This plate carries a robot joint's drive board and cools its power transistors. Places are radius / angle about the joint's axis; heights count from the plate's underside.

- Housing posts that carry it: 41 / 90°, 210°, 330°, threaded M3, with ends 7 across at height 1.2.
- Board: underside at 6, located by two 2.5 dowels at 46 / 165° and 345°.
- Transistors: 1 high under the board, within 14 × 22 centred at 29 / 290°. A 1.5 thermal pad there needs 20% squeeze.
- Solenoid: M8×1 nose, 5 long, at 26 / 120°; its tip must end at −2.
- Lid standoffs: M3 at 50 / 45°, 135°, 225°, 315°.
- Wires: 13 wide at 47 / 0° and 9 wide at 40 / 255°, laid in from the edge.
- Encoder disc: 32 across, turning at 3.25 to 4.25.

The room is 107.9 across. 9,000 a year.

Heat has to go from the transistors into the housing, so the plate is 6061-T6, milled from plate.

The solenoid sets the thickness: a 5 mm nose that ends at −2 needs its shoulder at 3. Three bosses, 3 mm high, then bring the board to 6. Under the transistors, 3 − 1 = 2 mm would remain. The pad should be 1.2 mm thick when squeezed, so a land 0.8 mm high fills the rest, and the whole plate needn't be thicker.

Recesses 7 mm across and 1.2 mm deep fit over the posts' ends, which carry and centre the plate. The dowel holes are 0.02 mm tight, so the dowels stay put when the board is lifted off.

Both wire ways are open slots, because leads with plugs can't be threaded through holes. The middle hole is 34 mm, 1 mm clear of the disc all round. At 106.6 mm across, the plate drops into its room freely.

The part in CadQuery (millimetres):

```python
"""Large mounting plate."""

import math
import cadquery as cq

CLEARANCE = {2.5: 2.7, 3: 3.4, 4: 4.5, 6: 6.6}
PLATE_T = 3
PLATE_BOSS_H = 3
LAND_H = 0.8
LEADS_OUT = 2
POST_PILOT = 1.2
BOARD_DOWEL = 2.5
DOWEL_PRESS = 0.01
SOLENOID_NOSE = 8


class Large:
    """Base, shoulder and elbow: gear size 25."""
    lid_r, standoffs = 50, {45: 30, 315: 30, 135: 18, 225: 18}  # angle: length
    pin_at, leads_at, way_at, stage_angle = (26, 120), (38, 255), (47, 0), 290  # radius and angle
    post_r, post_angles, post_pilot, post_screw = 41, (90, 210, 330), 7, 3
    dowel_r, dowel_angles = 46, (165, 345)
    plate_r, disc_r, land = 53.3, 16, (22, 36, 22)  # land: from, to, width
    leads_w, way_w = 9, 13


def polar(r, angle):
    return (r * math.cos(math.radians(angle)), r * math.sin(math.radians(angle)))


def around(r, angles):
    """Places on a circle."""
    return [polar(r, a) for a in angles]


def notch(r, angle, width):
    """A slot through the plate that is round at radius r and open to the outside."""
    return (
        cq.Workplane("XY")
        .center(r + 15, 0)
        .slot2D(30 + width, width)
        .extrude(PLATE_T)
        .rotate((0, 0, 0), (0, 0, 1), angle)
    )


def land_pad(s, z):
    """The land under the power transistors."""
    start, end, width = s.land
    return (
        cq.Workplane("XY")
        .box(end - start, width, LAND_H, centered=(True, True, False))
        .edges("|Z")
        .fillet(2)
        .translate(((start + end) / 2, 0, z))
        .rotate((0, 0, 0), (0, 0, 1), s.stage_angle)
    )


def plate_notches(s):
    """Radius, angle and width of the ways for the link wires and the motor's leads."""
    return [(*s.way_at, s.way_w), (s.leads_at[0] + LEADS_OUT, s.leads_at[1], s.leads_w)]


s = Large
posts = around(s.post_r, s.post_angles)

bosses = (
    cq.Workplane("XY", origin=(0, 0, PLATE_T))
    .pushPoints(posts)
    .circle(s.post_screw)
    .extrude(PLATE_BOSS_H)
)
pilots = cq.Workplane("XY").pushPoints(posts).circle(s.post_pilot / 2).extrude(POST_PILOT)

part = (
    cq.Workplane("XY")
    .circle(s.plate_r)
    .circle(s.disc_r + 1)
    .extrude(PLATE_T)
    .union(land_pad(s, PLATE_T))
    .union(bosses)
    .cut(pilots)
)
for way in plate_notches(s):
    part = part.cut(notch(*way))

result = (
    part.copyWorkplane(cq.Workplane("XY", origin=(0, 0, PLATE_T + PLATE_BOSS_H)))
    .pushPoints(posts)
    .hole(CLEARANCE[s.post_screw])
    .pushPoints(around(s.dowel_r, s.dowel_angles))
    .hole(BOARD_DOWEL - 2 * DOWEL_PRESS)
    .pushPoints(around(s.lid_r, s.standoffs))
    .hole(3)
    .pushPoints([polar(*s.pin_at)])
    .hole(SOLENOID_NOSE)
)
```
